- Lower end of a steel column that plugs into a stand's hub and comes out again for transport.
- Measure from the hub's flat top, 57 mm across.
- Below it: a 32 mm bore, 94 mm deep. An M10 stud comes up through the floor on the axis, its tip 74 mm below the top.
- A 5 mm dowel stands 6 mm out of the hub's top, 23 mm from the axis, and sets the column's heading.
- Above it: a square steel tube, 25 mm outside with a 2 mm wall, to be joined permanently. One flat faces the dowel.
- The column brings 45 N·m of bending and about 220 N of weight.
- 300 a year, for indoor use.

Since the tube must be joined for good, I choose weldable S235 and turn the foot from bar, so that shank and flange are square to each other.

The shank is 31.9 mm in the 32 mm bore and 92 mm long. It stops 2 mm above the bore's floor, so the stud pulls the flange hard onto the hub. Length matters here: 45 N·m over 92 mm is about 490 N of side force.

The stud reaches 18 mm into the shank. I tap M10 for 22 mm, which leaves room to draw up.

The flange is 56 mm across and 6 mm thick, wide enough to hold the dowel's 5.1 mm hole. The dowel ends flush with its top, clear of the tube and its weld. A round pilot, 20.7 mm across and 8 mm high, centres the tube, whose inside is 21 mm.

CAD program (CadQuery, mm):

```python
"""Column foot. z runs up from the ground, with the hub's flat top at z = 202; the dowel lies towards -x."""

import cadquery as cq

THREADS = {2: (0.4, 1.6, 2.4), 3: (0.5, 2.5, 3.4), 4: (0.7, 3.3, 4.5), 5: (0.8, 4.2, 5.5), 6: (1, 5, 6.6), 8: (1.25, 6.8, 9), 10: (1.5, 8.5, 11)}
PLAY = 0.05  # off a shaft that turns or slides in its bore
RAW_PLAY = 0.3
HUB_TOP = 202
HUB_BORE, HUB_FLOOR, HUB_DOWEL_D, HUB_DOWEL_AT = 32, 108, 5, 23
FOOT_D, FOOT_T, FOOT_PILOT = 56, 6, 8
COLUMN = 25
COLUMN_WALL = 2
COLUMN_Z = HUB_TOP + FOOT_T


def tapped(body, size, depth):
    """A blind thread, with two pitches of core hole below it."""
    pitch, core, _ = THREADS[size]
    return (
        body.pushPoints([(0, 0)]).hole(size, depth)
        .pushPoints([(0, 0)]).hole(core, depth + 2 * pitch)
    )


low, pilot = HUB_FLOOR + 2, COLUMN / 2 - COLUMN_WALL - RAW_PLAY / 2

shank = (
    cq.Workplane("XY", origin=(0, 0, low))
    .circle(HUB_BORE / 2 - PLAY)
    .extrude(HUB_TOP - low)
    .faces("<Z").edges().chamfer(1)
)
flange = (
    cq.Workplane("XY", origin=(0, 0, HUB_TOP))
    .circle(FOOT_D / 2)
    .extrude(FOOT_T)
    .faces("<Z or >Z").edges().chamfer(0.5)
)
spigot = (
    cq.Workplane("XY", origin=(0, 0, COLUMN_Z))
    .circle(pilot)
    .extrude(FOOT_PILOT)
    .faces(">Z").edges().chamfer(1)
)

foot = shank.union(flange).union(spigot)
foot = tapped(foot.faces("<Z").workplane(), 10, 22)
foot = foot.cut(
    cq.Workplane("XY", origin=(-HUB_DOWEL_AT, 0, COLUMN_Z))
    .circle((HUB_DOWEL_D + 0.1) / 2)
    .extrude(-FOOT_T)
)

result = foot
```
